A kettle's handle has a steel tube as its core, and the hand needs something thicker and cooler to hold. Two of these parts close round the tube, one from each side, for good.

The tube is 12 mm across, bent to a 74.5 mm centreline radius. A 3 mm hole crosses it sideways, square to the plane of the bend. Measure angles round the bow from that hole: the handle's head stands square across the tube 45.3 degrees above it, and the bow runs on for 59.6 degrees below. The jug hangs on the inner side of the bow, where the fingers go.

The grip must suit a hand 90 mm wide and must not turn or slide on the tube. It carries 40 N when a full jug is snatched up, beside steam and a hot jug. With 200,000 kettles a year we need 400,000.

Since two close round each tube, one shape that fits itself saves a second mould. Each shell is half of an oval grip, 25 mm deep and 27 mm wide. Along the seam one half of the length has tongues and the other half grooves, so a shell turned over meets its twin. The tongues melt in ultrasonic welding, which leaves no screws under the hand. Tongues that just filled their grooves would have nothing to melt and give a weak seam. So each tongue, 0.8 mm wide and 0.6 mm high, carries a pointed tip 0.4 mm taller. The shells first stand 0.4 mm apart on these tips, and close as they melt. The grooves are 0.6 mm deep and 1.1 mm wide, which leaves 0.18 mm² beside the tongue for the tip's 0.16 mm² of melt. They also run half a degree past the tongues at each end, so that the tongues enter freely.

The grip spans 89.5 degrees. That is 97 mm on the finger side, enough for a 90 mm hand, and it stops just short of the handle's head.

It is injection moulded in PP, which conducts little heat. PP damps ultrasound and is harder to weld than ABS, so the weld needs a high amplitude and a horn that follows the grip's curve, and must be proved on the first mouldings. The wall is 2 mm. Three thin ribs and the end walls saddle the tube, so most of the space between is air and slows the heat. A peg, 2.8 mm at its tip, enters the cross hole and stops the grip from turning or sliding.

The part in FreeCAD (millimetres):

```python
"""Grip shell. One of two like halves, welded round the strut."""

from math import cos, degrees, radians, sin, tan

import FreeCAD as App
import Part
from FreeCAD import Vector

WALL = 2.0
BOW_R = 74.5
STRUT_D = 12
GRIP_ARC = 89.5
GRIP_W = 13.5
GRIP_H = 12.5
GRIP_PEG = 3

Z_AXIS = Vector(0, 0, 1)


def around(r, angle, z=0.0):
    return Vector(r * cos(radians(angle)), r * sin(radians(angle)), z)


def post(d, root, tip, draft=0.7):
    """A drafted boss or hole, d across at its tip."""
    length = abs(tip - root)
    root_r = d / 2 + length * tan(radians(draft))
    return Part.makeCone(
        root_r, d / 2, length, Vector(0, 0, root), Vector(0, 0, tip - root)
    )


def grip_form(wall=0.0):
    """The whole oval grip, less wall, bowed round its own z; only the half above z = 0 is used."""
    half = GRIP_ARC / 2 - degrees(wall / BOW_R)
    oval = Part.Ellipse(
        around(BOW_R, -60, wall - GRIP_W),
        around(BOW_R + GRIP_H - wall, -60),
        around(BOW_R, -60),
    )
    form = Part.Face(Part.Wire(oval.toShape())).revolve(Vector(), Z_AXIS, 120)
    for side in (-1, 1):
        normal = around(1, side * (half + 90), 0.02)
        form = form.cut(Part.makeCylinder(100, 100, Vector(), normal))
    return form


def seam_run(profile, start, end):
    """A profile (x, z) carried along the middle of both walls, from angle start to end."""
    runs = []
    for r in (BOW_R - GRIP_H + WALL / 2, BOW_R + GRIP_H - WALL / 2):
        points = [around(r + x, start, z) for x, z in profile]
        face = Part.Face(Part.makePolygon(points + points[:1]))
        runs.append(face.revolve(Vector(), Z_AXIS, end - start))
    return Part.makeCompound(runs)


# ribs that saddle the strut
spread = 2 * GRIP_W * tan(radians(0.6))
rib_points = [
    Vector(BOW_R - 15, -1.1 / 2, 0),
    Vector(BOW_R - 15, 1.1 / 2, 0),
    Vector(BOW_R - 15, (1.1 + spread) / 2, GRIP_W),
    Vector(BOW_R - 15, -(1.1 + spread) / 2, GRIP_W),
]
rib = Part.Face(Part.makePolygon(rib_points + rib_points[:1])).extrude(Vector(30, 0, 0))
ribs = [
    rib.rotated(Vector(), Z_AXIS, angle) for angle in (-GRIP_ARC / 4, 0, GRIP_ARC / 4)
]
brace = Part.makeLoft(  # braces the peg
    [
        Part.makePlane(
            1.1 + s, 14 + s, Vector(BOW_R - (1.1 + s) / 2, -(14 + s) / 2, z)
        ).OuterWire
        for s, z in ((0, 0), (spread, GRIP_W))
    ],
    True,
    True,
)
ribs = brace.multiFuse(ribs).common(grip_form(WALL / 2))

strut = Part.makeTorus(BOW_R, STRUT_D / 2).rotated(Vector(), Z_AXIS, 180)
peg = post(GRIP_PEG - 0.2, GRIP_W - 1, STRUT_D / 2 - 2).translated(Vector(BOW_R, 0, 0))

# tongues for the weld, whose pointed tips melt
tongues = seam_run(
    [(-0.4, 0.6), (-0.4, -0.6), (0, -1.0), (0.4, -0.6), (0.4, 0.6)],
    2,
    GRIP_ARC / 2 - 3,
)
# grooves, wider and longer than the tongues, to take the melt
grooves = seam_run(
    [(-0.55, 0.6), (-0.55, -0.6), (0.55, -0.6), (0.55, 0.6)],
    -(GRIP_ARC / 2 - 2.5),
    -1.5,
)

grip = grip_form()
end_edges = [
    edge
    for face in grip.Faces
    if isinstance(face.Surface, Part.Plane)
    for edge in face.Edges
]
result = (
    grip.makeFillet(2, end_edges)
    .cut(grip_form(WALL))
    .fuse(ribs)
    .cut(strut)
    .fuse(peg)
    .common(Part.makeBox(200, 200, 20, Vector(-100, -100, 0)))
    .fuse(tongues)
    .cut(grooves)
    .removeSplitter()
)
Part.show(result)
```
